- Four of these carry a camera plate above a quadcopter's deck and keep the propellers' shake from an 80 g camera.
- Both plates are 1.2 mm thick with 9 mm round holes, facing sides 13.4 mm apart. The holes are 31 × 29 mm apart.
- Shake at hover is about 217 Hz; at least half should be kept out.
- The camera plate may move 2 mm up or down and rock 5°.
- A hard landing adds about 1 N on each.
- Below the deck 5 mm is free.
- A side wall runs past each deck hole, 6.3 mm from the hole's axis, and ends 1.5 mm above the deck.
- They go in by hand, without tools, and must not shake loose.
- Made for 3,000 frames a year, or 12,000 pieces.

To keep out half of a 217 Hz shake, the camera must swing well below that. I choose silicone of 30 Shore A in a hollow shape, which I estimate at 4.5 N/mm. Four under 80 g give √(4 × 4500 / 0.08) / 2π = 75 Hz, so about a seventh should pass. That needs a test.

- **Spring:** a belly 15.6 mm across round a 10.5 mm chamber, with a 12 mm waist above.
- **Fastening:** the piece buttons into both plates. Its 9.3 mm necks fill the 9 mm holes, and 1.0 mm grooves grip the 1.2 mm sheet.
- **Ends:** a 14.8 mm flange holds from above. The lower bead is 12 mm and well rounded, so it pushes through the deck, and stands 1.8 mm below it. The foot above the deck is 12 mm too, so both clear the side wall by 0.3 mm at rest; whether the rubber rubs there at full travel needs a test.
- **Mould:** it is pressed round a core, which strips out through the 7 mm lower mouth.

CAD program (CadQuery, mm):

```python
"""Damper. Of 30 Shore A, about 4.5 N/mm. Its origin lies on the deck's top face."""

import cadquery as cq

PLATE_T = 1.2
MOUNT_GAP = 13.4
FLANGE_D, FLANGE_H, COLLAR_H = 14.8, 2.2, 3
DAMPER_BORE, DAMPER_WAIST_D, BELLY_D = 6, 12, 15.6
BELLY_FROM, BELLY_TO, WAIST_AT = 3.4, 8.6, 9.6
DAMPER_SEAT_D, BEAD_D, BEAD_H = 9, 12, 1.8
NECK_GRIP, GROOVE_GRIP = 0.3, 0.2  # how tight a damper sits in its holes and on the plates' faces
DAMPER_MOUTH, DAMPER_ROOM = 7, 10.5
DAMPER_ROUND = 0.8

neck, bead, flange, belly, waist = (DAMPER_SEAT_D + NECK_GRIP) / 2, BEAD_D / 2, FLANGE_D / 2, BELLY_D / 2, DAMPER_WAIST_D / 2
bore, mouth, room = DAMPER_BORE / 2, DAMPER_MOUTH / 2, DAMPER_ROOM / 2
groove, soft = PLATE_T - GROOVE_GRIP, DAMPER_ROUND
bottom, collar, seat, top = -PLATE_T - BEAD_H, MOUNT_GAP - COLLAR_H, MOUNT_GAP + groove, MOUNT_GAP + PLATE_T + FLANGE_H
corners = [(mouth, bottom, 0), (bead, bottom, 1.5 * soft), (bead, -groove, 0), (neck, -groove, 0), (neck, 0, 0), (bead, 0, 0), (bead, BEAD_H, soft),
           (belly, BELLY_FROM, 2 * soft), (belly, BELLY_TO, soft), (waist, WAIST_AT, 0), (waist, collar, 0), (flange, collar, soft), (flange, MOUNT_GAP, soft),
           (neck, MOUNT_GAP, 0), (neck, seat, 0), (flange, seat, soft / 2), (flange, top, soft), (bore, top, 0),
           (bore, WAIST_AT, soft), (room, BELLY_TO - soft, soft), (room, BELLY_FROM + soft, soft), (mouth, BEAD_H, soft)]

section = cq.Sketch().polygon([c[:2] for c in corners + corners[:1]])
for r, z, radius in corners:
    if radius:
        section.reset().vertices(cq.selectors.NearestToPointSelector((r, z, 0))).fillet(radius)
section.reset()

damper = cq.Workplane("XZ").placeSketch(section).revolve(360, (0, 0, 0), (0, 1, 0))

result = damper
```
